A sliding door latch is returned by a small compression spring. This part gives the spring's fixed end something to push against, on the inside of a 1.2 mm steel door.

- The spring's axis is parallel to the door, 20.75 mm from its inner face. The spring is 7.5 mm outside and 6.1 mm inside.
- A plastic tongue, 5 mm wide and 2.5 mm thick, runs through the spring on the same axis, its width parallel to the door. It passes beyond the seat by 6 mm at rest and 11 mm when the latch is pulled.
- The latch, with its tongue and spring, is offered up from the rear, square to the door, after this part is in place.
- Spring force: 4 N at rest, 7.4 N when pulled.
- Needed: 4,000 a year.

An angle does this: a 16 mm foot on the door and a 26 mm leg that stands across the spring's axis. Both are 18 mm wide, in 1.5 mm DC01 steel. The spring at full travel bends the leg at its root with 7.4 x 19.25 = 142 N·mm, only 21 MPa.

The tongue has to pass through the leg, yet the latch arrives from the rear. So the opening is a slot, 6.2 mm wide and 8 mm deep, open at the leg's free end. The tongue drops in with 0.6 mm a side.

The slot leaves the spring a narrow seat, 0.65 mm on each side and about 1 mm at the slot's closed end. The tongue keeps the spring centred on it. The foot points away from the spring and leaves its side free.

The piece is laser cut, folded once, spot welded to the door and powder coated with it.

The part in CadQuery (millimetres):

```python
"""Spring seat."""

import cadquery as cq

T_FRAME = 1.5
R_INNER = T_FRAME
R_OUTER = R_INNER + T_FRAME

# A folded strip, 18 wide
seat = (
    cq.Workplane("XZ")
    .moveTo(0, -26)
    .lineTo(0, -R_OUTER)
    .tangentArcPoint((-R_OUTER, 0), relative=False)
    .lineTo(-16, 0)
    .lineTo(-16, -T_FRAME)
    .lineTo(-R_OUTER, -T_FRAME)
    .tangentArcPoint((-T_FRAME, -R_OUTER), relative=False)
    .lineTo(-T_FRAME, -26)
    .close()
    .extrude(9, both=True)
)

# Window through the upright leg, open at its lower end
window = (
    cq.Workplane("YZ", origin=(0, 0, -26))
    .rect(6.2, 16)
    .extrude(2 * T_FRAME, both=True)
)

result = seat.cut(window)
```
